A moulded water tank stands on a steel shelf in a cleaning robot, and its rim must meet a seal at a set height to within 0.75 mm. The tank's height strays by about 5 mm either way, so fitters measure each one and pack it up from below by anything from nothing to 10.5 mm. Design that packing. The tank's base is 292 × 226 mm with 12 mm edge radii, between walls 306 mm apart. From the base's centre, a drain fitting hangs through the shelf 5 mm back, in an opening of 64 × 54 mm whose middle lies 4 mm to the right of the fitting, and an overflow pipe 114 mm right and 53 mm back, in a 40 mm hole. Tank and water weigh 30 kg, and drips are usual. We build 1,500 robots a year.

To land within 0.75 mm either way, the steps may be 1.5 mm, and seven layers would cover the full 10.5 mm. But that uses up the whole tolerance: seven films of adhesive at some 0.1 mm add 0.7 mm, so a stack that is only counted can miss by 1.45 mm. So the sheet is 1 mm thick with its adhesive, and the fitter gauges the stack instead of counting. That lands within 0.5 mm, leaves 0.25 mm for errors in gauging, and takes up to eleven layers, still of one part.

The sheet measures 286 × 202 mm. That supports the whole flat of the tank's base from front to back, and leaves 10 mm to each side wall. Its two openings repeat the shelf's, so the drain fitting and the overflow pipe pass through any stack. The load is tiny, 300 N on some 530 cm², so creep is no concern.

ABS doesn't swell in drips as card would. It comes as self-adhesive sheet, which keeps a stack from sliding while the tank is lowered onto it. A steel-rule die cuts outline and openings in one stroke, and costs little enough for some 6,750 a year, four or five to a typical tank.

The part in build123d (millimetres):

```python
"""Clean shim.

The origin lies on the robot's centre line, 165 mm behind the centre of the tank's base; +x is left, +y is back.
"""

import math
from build123d import *

CUT = Mode.SUBTRACT
PLUG_AT = (0, -160)
OVERFLOW_AT = (-114, -112)
TANK_HALF = 146
TANK_EDGE = 12
SHIM_T = 1  # with its adhesive; the stack is gauged, not counted
CLEAN_Y = (-278, -52)
OVERFLOW_D = 20
DRAIN_AT = (95, 105)
TRANSFER_AT = (-30, 110)


def rounds(d, z0, z1, places=((0, 0),), mode=Mode.ADD, d1=None):
    """A cylinder, or a cone from d to d1, along the z axis of each place."""
    with Locations(*[(p if isinstance(p, Location) else Pos(*p)) * Pos(0, 0, (z0 + z1) / 2) for p in places]):
        if d1:
            Cone(d / 2, d1 / 2, z1 - z0, mode=mode)
        else:
            Cylinder(d / 2, z1 - z0, mode=mode)


def holes(d, z0, z1, places=((0, 0),)):
    rounds(d, z0, z1, places, CUT)


def prism(sketch, z0, z1, plane=Plane.XY, mode=Mode.ADD, taper=0):
    plane = Plane(plane) if isinstance(plane, Location) else plane
    extrude(plane.offset(z0) * sketch, abs(z1 - z0), dir=plane.z_dir * math.copysign(1, z1 - z0), taper=taper, mode=mode)


def pad(w, h, r, x=0, y=0):
    """A rounded rectangle."""
    with BuildSketch(mode=Mode.PRIVATE) as sketch:
        with Locations((x, y)):
            if 2 * r < min(w, h):
                RectangleRounded(w, h, r)
            elif w == h:
                Circle(w / 2)
            else:
                SlotOverall(max(w, h), min(w, h), rotation=90 * (h > w))
    return sketch.sketch


def floor_ways(low, high):
    """Openings for what hangs under this tank and the one behind it; the first two are the other tank's, and miss this sheet."""
    prism(pad(54, 80, 27, DRAIN_AT[0], DRAIN_AT[1] + 13), low, high, mode=CUT)
    prism(pad(64, 80, 24, TRANSFER_AT[0] - 4, TRANSFER_AT[1] + 13), low, high, mode=CUT)
    prism(pad(64, 54, 24, PLUG_AT[0] - 4, PLUG_AT[1]), low, high, mode=CUT)
    holes(2 * OVERFLOW_D, low, high, [OVERFLOW_AT])


front = CLEAN_Y[0] + TANK_EDGE
back = CLEAN_Y[1] - TANK_EDGE

with BuildPart() as sheet:
    prism(pad(2 * (TANK_HALF - 3), back - front, 8, 0, (front + back) / 2), 0, SHIM_T)
    floor_ways(0, SHIM_T)

result = sheet.part
```
